The motor of the right knee drive needs a cover in two halves; yours is the outer one. Make 80 a year, without moulds.

Datum: the motor's axis at the housing's top; x outward, y backward, z up.

- Motor: 54 mm across up to z = 58, with an M3 thread in its side at x = 27, z = 54.5. Below the thread its leads pass through an opening 12 mm wide, up to z = 15. Above it stand a brake, 48 mm across, to z = 86, and an encoder, 32 mm across, to z = 95, both with wires at their sides. The encoder's plug is at its side too; the brake's stands on its top, at x = 20.5.
- Housing, below z = 0: side face at x = 22, front face at y = -28.
- The other half meets yours at x = 0. Its 2.5 mm thread-forming screw arrives at y = -27.5, z = 80.
- Wires rise from a socket at x = 32.5, y = 0, z = -61. A 3 mm sensor lead leaves downward at x = 23.8, y = 12.5.

The motor warms up and needs air; fingers must stay out. Above z = 14, keep within 36 mm of the axis, at the back within 34 mm, and below z = 125.

This half must cover a warm motor, guide wires in from below and let air through. Such a shape, without a mould, suits nylon powder printing in PA12.

The wall is 2 mm thick at a radius of 33 mm, which leaves about 4 mm round the motor for wires. The dome ends at z = 120, so there is room above the encoder for its leads.

Six rows of slots, 2.6 mm high, open the front and back beside the motor. Air passes, a finger doesn't.

A tongue runs down the housing's side and a shroud covers its front edge, both with 0.4 mm clearance. On the tongue a tapering inlet closes round the socket's wires and leads them inward over the housing's top; a 6 mm passage beside it lets the sensor lead out.

A boss reaches in to the motor and takes one M3 screw. A second boss at the seam has a 2 mm hole, 8 mm deep, for the thread-forming screw that holds the halves together high up.

The model, in build123d:

```python
"""Knee outer cap right, about the motor's axis at the housing's top.

It is drawn with x outward and mirrored at the end, so outward is -x in the result.
"""

import functools
import math
from collections import namedtuple
from build123d import *

KNEE_BEND, KNEE_RANGE = 49, (0, 130)
TORSO_LEAN = 11  # against the hip drives, which stand upright
HIP_RANGE = (-20, 135)
Drive = namedtuple("Drive", "name screw_y crank crank_angle link top turns pose tail leads pitch")  # leads: on the outer (1) or the inner side
HIP = Drive("Hip", 46, 36, 15, 73, 156, (TORSO_LEAN - HIP_RANGE[1], TORSO_LEAN - HIP_RANGE[0]), -KNEE_BEND, 65, -1, 2.5)
KNEE = Drive("Knee", -60, 45, 144, 104, 215, KNEE_RANGE[::-1], KNEE_BEND, 93, 1, 3)
HOUSING = 22
HIP_FRONT = -4
KNEE_FRONT = -88
WAIST = (-24, 93, 36)  # centre and radius of the hollow in the hip drive's front, which takes the knee motor of the shortest thigh
CAN_D = 54
CAP_R, CAP_WALL, CAP_SCREW_Z, SEAM_SCREW, SEAM_GRIP = 33, 2, 54.5, (-27.5, 80), 3
CAPS = {HIP: (74, 13, -71), KNEE: (120, 30, -50)}  # height, dome radius, end of the shroud
GROOVE_Y = -47.5
CLEARANCE = {2.5: 2.9, 3: 3.4, 4: 4.5, 5: 5.5, 6: 6.6}
X, Y, Z = Vector(1, 0, 0), Vector(0, 1, 0), Vector(0, 0, 1)
CUT, KEEP = Mode.SUBTRACT, Mode.INTERSECT
About = namedtuple("About", "u v r")  # an outline runs round this centre: anticlockwise, or clockwise if r is negative
Stretch = namedtuple("Stretch", "start end centre sweep node")  # a straight has no centre


def polar(r, degrees):
    return r * math.cos(math.radians(degrees)), r * math.sin(math.radians(degrees))


def inside(big, r, degrees):
    """A small circle that touches the inside of a big one round the origin: it rounds the end of the big one's arc."""
    return About(*polar(big - r, degrees), r)


def stretches(points, closed):
    """Straights and arcs through corners (u, v), rounded corners (u, v, r) and About circles."""
    count = len(points)
    centres = [Vector(p[0], p[1]) for p in points]
    radii = [p.r if isinstance(p, About) else 0 for p in points]
    lines, arcs = [], {}
    for i in range(count if closed else count - 1):
        k = (i + 1) % count
        span = centres[k] - centres[i]
        way = span.normalized().rotate(Axis.Z, -math.degrees(math.asin(max(-1, min(1, round((radii[k] - radii[i]) / span.length, 12))))))
        lines.append([centres[i] - Z.cross(way) * radii[i], centres[k] - Z.cross(way) * radii[k], way])
    for i in range(count) if closed else range(1, count - 1):
        before, after = lines[i - 1], lines[i]
        sweep = math.degrees(math.atan2(before[2].cross(after[2]).Z, before[2].dot(after[2])))
        if radii[i]:
            arcs[i] = centres[i], sweep % math.copysign(360, radii[i])
        elif len(points[i]) > 2:
            back = points[i][2] * math.tan(math.radians(abs(sweep) / 2))
            before[1], after[0] = centres[i] - before[2] * back, centres[i] + after[2] * back
            arcs[i] = before[1] + Z.cross(before[2]) * math.copysign(points[i][2], sweep), sweep
    out = []
    for i, (start, end, way) in enumerate(lines):
        assert (end - start).dot(way) > -1e-6, f"radii overlap after {points[i]}"
        if i in arcs:
            out.append(Stretch(lines[i - 1][1], start, *arcs[i], i))
        if (end - start).length > 1e-6:
            out.append(Stretch(start, end, None, 0, i))
    return out


def outline(*points):
    """A sketch bounded by such straights and arcs."""
    edges = []
    for s in stretches(points, True):
        if s.sweep:
            edges.append(Edge.make_three_point_arc(s.start, s.centre + (s.start - s.centre).rotate(Axis.Z, s.sweep / 2), s.end))
        else:
            edges.append(Edge.make_line(s.start, s.end))
    return Face(Wire(edges))


def panel(u0, u1, v0, v1, r=0):
    return outline(*[(u, v, r) if r else (u, v) for u, v in ((u0, v0), (u1, v0), (u1, v1), (u0, v1))])


def disc(d, u=0, v=0):
    return Face(Wire.make_circle(d / 2, Plane((u, v, 0))))


def across(axis, at):
    """The sketch plane at that place on an axis: (y, z) across X, (x, z) across Y, (x, y) across Z."""
    return Plane.YZ.offset(at) if axis == X else Plane.XZ.offset(-at) if axis == Y else Plane.XY.offset(at)


def slab(sketches, axis, start, end, mode=Mode.ADD, at=Pos()):
    """Extrudes one sketch or several along an axis."""
    sketches = sketches if isinstance(sketches, list) else [sketches]
    extrude([at * (across(axis, start) * s) for s in sketches], end - start, dir=heading(at, axis), mode=mode)


def turned(*points, mode=Mode.ADD):
    """Revolves a section (radius, z) about Z."""
    revolve(Plane.XZ * outline(*points), Axis.Z, mode=mode)


def heading(frame, way):
    return (frame * Pos(way)).position - frame.position


def on(axis, at, spots):
    return [across(axis, at).from_local_coords(s) for s in spots]


def bored(mouths, way, *section):
    """Holes of one section (radius, depth) from these mouths."""
    tool = Solid.revolve(Plane.XZ * outline((0, section[0][1]), *section), 360, Axis.Z)
    add([Plane(m, z_dir=way) * tool for m in mouths], mode=CUT)


def drilled(mouths, way, d, depth, point=False):
    bored(mouths, way, (d / 2, 0), (d / 2, depth), (0, depth + 0.18 * d * point))


def counterbored(mouths, way, d, sunk, depth):
    head = {2.5: 5, 3: 6.5, 4: 8, 5: 9.5, 6: 11}[d] / 2
    bored(mouths, way, (head, 0), (head, sunk), (CLEARANCE[d] / 2, sunk), (CLEARANCE[d] / 2, depth), (0, depth))


def waist(ahead, y=0, z=0):
    """The hollow in the hip drive's front with its two blends, from the top down; so far ahead of the housing, about (y, z)."""
    u, v, r = WAIST
    rise = math.sqrt((r + 8) ** 2 - (HIP_FRONT + 8 - u) ** 2)
    return [About(HIP_FRONT + 8 - y, v + rise - z, 8 + ahead), About(u - y, v - z, ahead - r), About(HIP_FRONT + 8 - y, v - rise - z, 8 + ahead)]


def cap_section(height, dome, inset):
    """Tongue, shoulder, a slightly barrelled wall, and the dome."""
    barrel = About(CAP_R - 2000, 30, 2000 - inset)
    u, v, r = inside(barrel.r, 60 - inset, -1.2)
    return (0, -60), (22 - 1.1 * inset, -60), About(barrel.u + u, barrel.v + v, r), barrel, About(CAP_R - height / 90 - dome, height - dome, dome - inset), (0, height - inset)


@functools.cache
def motor_cap(drive, height, dome, shroud):
    """A vented cap about the motor's axis, with tongues down the housing's sides and a shroud over its front."""
    bore, fit = CAP_R - CAP_WALL, HOUSING + 0.4
    face = {HIP: HIP_FRONT, KNEE: KNEE_FRONT}[drive] - drive.screw_y
    with BuildPart() as p:
        turned(*cap_section(height, dome, 0))
        slab(outline((CAP_R + 1, height), (-CAP_R - 1, height), (-CAP_R - 1, 8), (0, -66, 9), (CAP_R + 1, 8)), X, -CAP_R, CAP_R, KEEP)
        slab(outline((-20, 10), (-20, height - dome), (-CAP_R + 2.5, height - dome), (-CAP_R - 1, height - dome - 8), (-CAP_R - 1, 10)), X, -6, 6)  # spine
        if drive is HIP:
            hollow = waist(2.6, drive.screw_y, drive.top)[1]
            slab(outline((face + 20, shroud - 8), (face + 20, -2), (-20, -2), (-20, 26), (face - 9, 6, 6), (face - 5, -31, 6), hollow, off_circle(hollow, 155, 1)), X, -19, 19)
            slab(panel(-30, 30, -90, 0), Z, shroud - 9, shroud, CUT)
        else:
            slab(outline((face + 4, shroud), (face + 4, -2), (-20, -2), (-20, 26), (face - 9, 6, 6), (face - 4.5, shroud, 2)), X, -19, 19)
            loft([across(Z, z) * disc(d, x) for z, d, x in ((-58, 19, 32), (-22, 21, 26.5), (6, 14, 24))])  # the loom's inlet
            loft([across(Z, z) * panel(10, x, -half, half, half - 0.1) for z, x, half in ((-61, 40, 7), (-14, 33, 5.5))], mode=CUT)
            slab(disc(6, HOUSING + 1.8, GROOVE_Y - drive.screw_y), Z, -61, -14, CUT)  # the sensor leads' outlet
        turned(*cap_section(height, dome, CAP_WALL), mode=CUT)
        slab(outline((50, -120), (50, 0.4), (face - 0.4, 0.4), *waist(0.4, drive.screw_y, drive.top) * (drive is HIP), (face - 0.4, -120)), X, -fit, fit, CUT)
        slab(outline((-18, 0), (-18, 22), (face - 0.4, 6), (face - 0.4, 0)), X, -16, 16, CUT)
        vents = [panel(side * 9, side * 40, z, z + 2.6) for side in (-1, 1) for z in range(10, 50, 7)]
        slab(vents, Y, -40, -5, CUT)
        slab(vents, Y, 5, 40, CUT)
        slab([panel(-9 - z / 6, 9 + z / 6, z, z + 2.6, 1.2) for z in range(-23, 0, 7)], X, 0, 40 if drive is HIP else -40, CUT)
        for side in (-1, 1):
            slab(disc(9, 0, CAP_SCREW_Z), X, side * CAN_D / 2, side * (bore + 0.5))
            counterbored([(side * CAP_R, 0, CAP_SCREW_Z)], X * -side, 3, 3.5, 7)
        if drive is HIP:
            slab(panel(-40, -HOUSING, -30, 30), Z, -90, 7, CUT)  # clears the hip arm, and lets the motor cable in
        else:
            slab([panel(-10, 10, z, z + 2.6, 1.2) for z in (70, 77)], X, -40, 0, CUT)  # vents over the brake
            slab(Pos(*SEAM_SCREW) * panel(-3.3, 3, -3.5, 3.5), X, -SEAM_GRIP, 9)
            drilled(on(X, -SEAM_GRIP, [SEAM_SCREW]), -X, 6.6, CAP_R)
            drilled(on(X, 0, [SEAM_SCREW]), -X, CLEARANCE[2.5], SEAM_GRIP)
            drilled(on(X, 0, [SEAM_SCREW]), X, 2, 8)
    return p.part


@functools.cache
def cap_half(drive, side):
    with BuildPart() as p:
        add(motor_cap(drive, *CAPS[drive]))
        slab(panel(-80, 80, -80, 150), X, side * 0.1, side * 50, KEEP)
    return p.part


def off_circle(circle, degrees, along):
    """A point on a circle's tangent at that angle, so far anticlockwise."""
    return tuple(Vector(circle.u, circle.v) + Vector(circle.r, along).rotate(Axis.Z, degrees))[:2]


piece = cap_half(KNEE, 1)

with BuildPart() as p:
    add(piece.mirror(Plane.YZ))

result = p.part
```
